- Keeps two ball bearings apart on the main shaft of a small wind turbine and passes the shaft nut's clamping force from one inner ring to the other.
- Shaft: 17 mm across.
- Bearings: 17 × 40 × 12 mm. Measured from the front bearing's front face, the second one starts at 28.
- Inner rings: 24.4 mm outside, with corners of 0.6 mm at the bore. Seals begin just outside them and must not be touched.
- The nut is tightened to 50 N m on an M16 thread, about 15.6 kN.
- It turns with the shaft, at up to 1,460 rpm, in air that can be damp.
- 20,000 a year.

The gap between the bearings is 28 − 12 = 16 mm, and that is the spacer's length. The two end faces matter most: if they are not parallel, the nut bends the shaft as it clamps. They are ground after turning.

The outside is 23 mm, so the spacer bears only on the inner rings and stays 0.7 mm inside their edge, away from the seals. The bore is 17.1 and slides over the shaft without rubbing it.

The ring's corner and a 0.3 mm chamfer on the spacer's outer edges leave about 134 mm² in contact. 15.6 kN over that is 116 MPa, which stainless 303 bears. That steel also turns freely from bar and needs no plating, which would spoil the ground faces.

The part in build123d (millimetres):

```python
"""Bearing spacer. Z = 0 is its front face, 12 mm behind the front bearing's front face; SHAFT_BEARING_X counts from the turbine's yaw axis."""

from build123d import *

SHAFT_BEARING = (17, 24.4, 40, 12, 32.8, 0.6)  # ISO 15, 6203-2RSL, on k5: bore, inner ring, outside, width, seal, corner
SHAFT_BEARING_X = (-108, -80)
SPACER_D, SPACER_BORE, SPACER_EDGE = 23, 17.1, 0.3
BEARING_SPACER_L = SHAFT_BEARING_X[1] - SHAFT_BEARING_X[0] - SHAFT_BEARING[3]
bore = SPACER_BORE
outside = SPACER_D
height = BEARING_SPACER_L
edge = SPACER_EDGE

with BuildPart() as part:
    with BuildSketch():
        Circle(outside / 2)
        Circle(bore / 2, mode=Mode.SUBTRACT)
    extrude(amount=height)
    if edge:
        chamfer(part.edges().filter_by(GeomType.CIRCLE).group_by(SortBy.RADIUS)[-1], edge)

result = part.part
```
